The underside of a small servo needs a cover that also holds the board and lead in place. Measure down from the seam with the metal case above, and sideways from the body's centre.

1. The case is 40.5 × 20.5 mm. Its end has a recess 1.05 mm in from the outside and 1.5 mm deep, and a 0.6 mm sealing ring lies in the seam, in a step of the case's edge that starts 0.4 mm in from the outside and is 0.45 mm deep.
2. A 17 mm motor at x = −9.7, with its wires, hangs 4.25 mm down.
3. The board's underside is 1.5 mm above the seam. A 3 mm foam pad at x = 2.6 must push it up.
4. A soft lead sleeve, 6.2 × 3.0 mm, leaves the +x end with its middle 1.5 mm down. Its inner block, centred at x = 16.05 and 5.4 mm high when free, must be squeezed against the board.
5. Four M2 screws at (±17.6, ±7.6) have heads 4.0 × 1.6 mm, which may not stand out below.
6. Splash-proof; at most 7 mm deep; 20,000 a year.

The motor's wires set the depth. They hang 4.25 mm down, and a 1.2 mm floor with a hair of clearance makes the cover 5.5 mm deep. It is injection moulded in PA6-GF30, since ribs, lip and screw seats then come from one tool. The outside has 2° draft and the hollow 0.6°.

A lip 0.85 mm thick and 1.3 mm high enters the case's recess with 0.1 mm of play and backs the sealing ring. It is lower beside the motor and round the screws.

Two ribs squeeze the foam pad by 1 mm, which keeps the board up. Two more press into the sleeve's block. The end notch is 5.8 mm wide, so it pinches the 6.2 mm sleeve by 0.2 mm on each side.

The base has corner notches 1.1 mm deep with counterbores above them. The screw heads seat 1.6 mm up and finish flush. A 0.4 mm pocket under each head takes a sealing ring.

CAD program (build123d, mm):

```python
"""Bottom cover. Z counts up from its underside; the seam with the metal case is at z = 5.5."""

import math
from collections import namedtuple
from build123d import *

LENGTH = 40.5
WIDTH = 20.5
CASE_Z = 5.5
CORNER_R = 0.8
DRAFT = 0.6
WALL = 1.0
SEAM_WALL, LIP_PLAY, LIP_T, LIP_H, LIP_ROOM, LEAD_IN = 1.05, 0.1, 0.85, 1.3, 1.5, 0.2  # a lip centres each seam
LIP_OUT = SEAM_WALL + LIP_PLAY
LIP_IN = LIP_OUT + LIP_T
LOW_LIP, MOTOR_BAY_L = 0.5, 5.0
RING_POCKET = 0.4
FLOOR_R = 0.4
SCREW_X, SCREW_Y = 17.6, 7.6
CORNERS = [(sx * SCREW_X, sy * SCREW_Y) for sx in (-1, 1) for sy in (-1, 1)]
M2_CLEAR = 2.2
Gear = namedtuple("Gear", "module teeth shift backlash angle", defaults=[20])
SHIFT = 0.35
MOTOR_PINION, FIRST_WHEEL = Gear(0.3, 12, SHIFT, 0.02), Gear(0.3, 48, -SHIFT, 0.07)
THIRD_PINION, OUTPUT_WHEEL = Gear(0.5, 12, SHIFT, 0.01), Gear(0.5, 32, -SHIFT, 0.02)


def centres(pinion, wheel):
    return pinion.module * (pinion.teeth + wheel.teeth) / 2


OUTPUT_X = 10.3
CENTRE_X = OUTPUT_X - centres(THIRD_PINION, OUTPUT_WHEEL)
MOTOR_X = CENTRE_X - centres(MOTOR_PINION, FIRST_WHEEL)
BREAK = 0.1
PLATE_Z = 20.2
MOTOR_ROOM_R = 8.6
MOTOR_END_PLAY = 0.3
BASE_DRAFT, BASE_EDGE, NOTCH, NOTCH_H, NOTCH_R, NOTCH_DRAFT, NOTCH_EDGE_R = 2, 0.2, 5.0, 1.1, 2.4, 15, 0.4
FLOOR, FOOT_BOSS_R, HEAD_ROOM_D, RING_POCKET_D = 1.2, 2.3, 4.1, 3.2
PAD_X = 2.6
PAD_W = 8.0
PAD_T = 3.0
PAD_SQUEEZE = 1.0
PAD_RIB_T = 0.9
PAD_RIB_PITCH = 2.4
LEAD_Z = 4.0
NECK_W = 6.2
NECK_H = 3.0
GROMMET_SQUEEZE = 0.2
CLAMP_X = 16.05
CLAMP_Z = 2.0
CLAMP_SQUEEZE = 0.4
MOTOR_L = 18.0
BOARD_Z = CASE_Z + LIP_ROOM  # it lies in a pocket of the aluminium case, beyond the bottom cover's lip
Screw = namedtuple("Screw", "d pitch length head_d head_h")
LONG_SCREW = Screw(2.0, 0.4, 28, 4.0, 1.6)


def level(z):
    return Plane.XY.offset(z)


def outline(inset, z):
    """The case's plan, drawn in by inset; inner outlines turn about the corner screws."""
    with BuildSketch(level(z)) as plan:
        RectangleRounded(LENGTH - 2 * inset, WIDTH - 2 * inset, WIDTH / 2 - SCREW_Y - inset if inset else CORNER_R)
    return plan.sketch


def discs(points, radius, z):
    with BuildSketch(level(z)) as plan:
        with Locations(*points):
            Circle(radius)
    return plan.sketch


def columns(radius, z):
    """Four corner columns, each tied to both walls."""
    with BuildSketch(level(z)) as plan:
        for x, y in CORNERS:
            with Locations((x + math.copysign(WALL, x), y + math.copysign(WALL, y))):
                RectangleRounded(2 * (radius + WALL), 2 * (radius + WALL), radius)
    return plan.sketch


def half_section(points):
    """A closed run of (radius, z), to be revolved about Z."""
    with BuildSketch(Plane.XZ) as section:
        with BuildLine():
            Polyline(*points, close=True)
        make_face()
    return section.sketch


def lip(z, way, low=LOW_LIP):
    """The lip that stands on a seam at z, up (1) or down (-1), with its lead-in. Round the screws and beside the motor it is lower, and only backs the gasket."""
    with BuildPart() as ring:
        extrude(outline(LIP_OUT, z), amount=way * LIP_H)
        chamfer(ring.faces().sort_by(Axis.Z)[-1 if way > 0 else 0].edges(), LEAD_IN)
        with BuildSketch(level(z + way * low)):
            add(columns(FOOT_BOSS_R + LEAD_IN, 0))
            if z < PLATE_Z:
                with Locations((MOTOR_X, 0)):
                    Rectangle(MOTOR_BAY_L, WIDTH)
        extrude(amount=way * LIP_H, mode=Mode.SUBTRACT)
    return ring.part


def revolved(points):
    with BuildPart() as body:
        revolve(half_section(points), Axis.Z)
    return body.part


def notches(grow, z):
    """The four corner notches of the base."""
    with BuildSketch(level(z)) as plan:
        with GridLocations(LENGTH, WIDTH, 2, 2):
            RectangleRounded(2 * (NOTCH + grow), 2 * (NOTCH + grow), NOTCH_R + grow)
    return plan.sketch


def base_room():
    """The hollow of the bottom cover, with the grommet's notch."""
    rim = CASE_Z + LIP_H
    with BuildPart() as room:
        extrude(outline(LIP_IN, rim), amount=FLOOR - rim, taper=DRAFT)
        fillet(room.faces().sort_by(Axis.Z)[0].edges(), FLOOR_R)
        extrude(notches(WALL, FLOOR), amount=NOTCH_H + WALL - FLOOR, mode=Mode.SUBTRACT)
        extrude(columns(FOOT_BOSS_R, rim), amount=FLOOR - rim, taper=-DRAFT, mode=Mode.SUBTRACT)
        motor_z = PLATE_Z - MOTOR_L - MOTOR_END_PLAY
        extrude(discs([(MOTOR_X, 0)], MOTOR_ROOM_R, rim), amount=motor_z - rim, taper=DRAFT)
        # two ribs under the foam pad, and two under the grommet's block
        for x, top in ((PAD_X, BOARD_Z - PAD_T + PAD_SQUEEZE), (CLAMP_X, CLAMP_Z + CLAMP_SQUEEZE)):
            with BuildSketch(level(FLOOR)):
                with Locations((x, 0)):
                    with GridLocations(PAD_RIB_PITCH, 0, 2, 1):
                        RectangleRounded(PAD_RIB_T, PAD_W, 0.3)
            extrude(amount=top - FLOOR, taper=2, mode=Mode.SUBTRACT)
        with BuildSketch(level(LEAD_Z - NECK_H / 2 + GROMMET_SQUEEZE)):
            with Locations((LENGTH / 2, 0)):
                Rectangle(2 * (LIP_IN + WALL), NECK_W - 2 * GROMMET_SQUEEZE)
        extrude(amount=rim - LEAD_Z + NECK_H / 2 - GROMMET_SQUEEZE, taper=-DRAFT)
    return room.part


seat = LONG_SCREW.head_h
with BuildPart() as cover:
    extrude(outline(0, CASE_Z), amount=-CASE_Z, taper=BASE_DRAFT)
    chamfer(cover.faces().sort_by(Axis.Z)[0].edges(), BASE_EDGE)
    extrude(notches(0, NOTCH_H), amount=-NOTCH_H, taper=-NOTCH_DRAFT, mode=Mode.SUBTRACT)
    roofs = cover.edges().filter_by_position(Axis.Z, NOTCH_H - BREAK, NOTCH_H + BREAK)
    fillet(roofs.filter_by(lambda e: abs(e.center().X) > LENGTH / 2 - CORNER_R or abs(e.center().Y) > WIDTH / 2 - CORNER_R), NOTCH_EDGE_R)
    add(lip(CASE_Z, 1))
    add(base_room(), mode=Mode.SUBTRACT)
    # seats of the long screws' heads and sealing rings
    with Locations(*CORNERS):
        add(revolved([(0, NOTCH_H), (HEAD_ROOM_D / 2, NOTCH_H), (HEAD_ROOM_D / 2, seat), (RING_POCKET_D / 2, seat), (RING_POCKET_D / 2, seat + RING_POCKET),
                      (M2_CLEAR / 2, seat + RING_POCKET), (M2_CLEAR / 2, CASE_Z + LIP_H), (0, CASE_Z + LIP_H)]), mode=Mode.SUBTRACT)

result = cover.part
```
